Each bore of an air cylinder is open at the rear and needs closing, in a way that can be undone for service. Take the closure's inner face as zero. The body's seat is 20.6 mm across as far as 8 mm, where a 30° cone widens it to a 21 mm mouth at 8.3 mm. A retaining ring sits with its inner side at 13.3 mm. Sealing is by an 18.5 x 1 O-ring. The inner face also carries an elastic cushion, 17 mm across and 4.5 mm high, with a 17.8 mm bead 0.9 mm high at its foot; 2 mm of it must stand proud. The returning piston strikes it with up to 760 N, and 15 bar proof pressure gives 500 N. Make 6,000 a year.

Blow and pressure both push outward, onto the retaining ring, so the cover needs no thread or screws. I turn it from 6061-T6 as a solid plug, 13.3 mm long.

Its 20.53 mm spigot slides into the seat, and a 20.93 mm head fills the mouth. The cone between them stays 0.3 mm short of the body's step, so the retaining ring always goes in.

The O-ring groove is 19 mm at its root. That leaves 0.8 mm for a 1 mm cord, a 20% squeeze. It starts 4 mm from the inner face, clear of the cushion's recess.

The recess is 17 mm wide and 2.5 mm deep, which leaves 2 mm of cushion proud. Its last 1 mm widens to 18 mm, and the bead snaps in there without glue.

CAD program (FreeCAD, mm):

```python
"""Rear cover. z = 0 is its inner face, and its outer end lies toward -z."""

import math
import FreeCAD as App
import Part
from FreeCAD import Vector

BORE = 20
STROKE = 40
EDGE = 0.3  # broken edges and lead-ins
SEAL_LEAD = 30
LEAD = 1 / math.tan(math.radians(SEAL_LEAD)) / 2  # length of a cone at SEAL_LEAD degrees to the axis, for each mm on its diameter
SLIP_PLAY = 0.07  # cover in the body, on the diameter
BODY_L = 116
MOUTH_D = 21
MOUTH_DEPTH = 7
SEAT_D = 20.6
CLIP_LIP = 1
CLIP_T = 1
RETAINER_T = 1
ORING_GROOVE_DEPTH = 0.8
ORING_GROOVE_W = 1.4
ORING_GROOVE_D = SEAT_D - 2 * ORING_GROOVE_DEPTH
CARTRIDGE_L = 34
HEAD_D, SPIGOT_D = MOUTH_D - SLIP_PLAY, SEAT_D - SLIP_PLAY
RETAINER_PLAY = 0.2  # for another retaining ring, at the body's front end
CARTRIDGE_AT = CLIP_LIP + CLIP_T + RETAINER_T + RETAINER_PLAY  # behind the body's front face
HEAD_SEATS_AT = MOUTH_DEPTH + SLIP_PLAY * LEAD  # where a head meets the step
CUSHION_OD = 17
CUSHION_H = 4.5
RECESS_DEPTH, UNDERCUT_D, UNDERCUT_W = 2.5, 18, 1
CUSHION_PROUD = CUSHION_H - RECESS_DEPTH
PISTON_L = 11.5
HOLDER_L = 8
PACK_L = PISTON_L + HOLDER_L + 2 * CUSHION_PROUD
END_PLAY = 0.3  # at the step, so that the retaining ring always goes in; air and cushion both push the cover outward
COVER_AT = CARTRIDGE_AT + CARTRIDGE_L + PACK_L + STROKE
COVER_L = BODY_L - CLIP_LIP - CLIP_T - COVER_AT
COVER_HEAD_FROM = BODY_L - HEAD_SEATS_AT + END_PLAY - COVER_AT
COVER_GROOVE_FROM = 4
COVER_OUTSIDE = [(SPIGOT_D, (HEAD_D - SPIGOT_D) * LEAD - COVER_HEAD_FROM), (HEAD_D, -COVER_HEAD_FROM)]


def half_section(*corners):
    """The face to revolve about z, from corners (diameter, z)."""
    points = [Vector(d / 2, 0, z) for d, z in corners]
    return Part.Face(Part.makePolygon(points + points[:1]))


def groove(root_d, front, width):
    """The face of an outside groove."""
    return half_section((root_d, front), (2 * BORE, front), (2 * BORE, front - width), (root_d, front - width))


def cushion_recess():
    """The face of the undercut recess for a cushion ring, sunk from z = 0."""
    lip = UNDERCUT_W - RECESS_DEPTH
    return half_section((0, 0), (CUSHION_OD + 2 * EDGE, 0), (CUSHION_OD, -EDGE), (CUSHION_OD, lip), (UNDERCUT_D, lip), (UNDERCUT_D, -RECESS_DEPTH), (0, -RECESS_DEPTH))


origin, axis = Vector(0, 0, 0), Vector(0, 0, 1)

cover = half_section(
    (0, 0), (SPIGOT_D - 2 * EDGE, 0), (SPIGOT_D, -EDGE),
    *COVER_OUTSIDE,
    (HEAD_D, EDGE - COVER_L), (HEAD_D - 2 * EDGE, -COVER_L), (0, -COVER_L),
).revolve(origin, axis, 360)
cover = cover.cut(cushion_recess().revolve(origin, axis, 360))
cover = cover.cut(groove(ORING_GROOVE_D, -COVER_GROOVE_FROM, ORING_GROOVE_W).revolve(origin, axis, 360))

result = cover
Part.show(result)
```
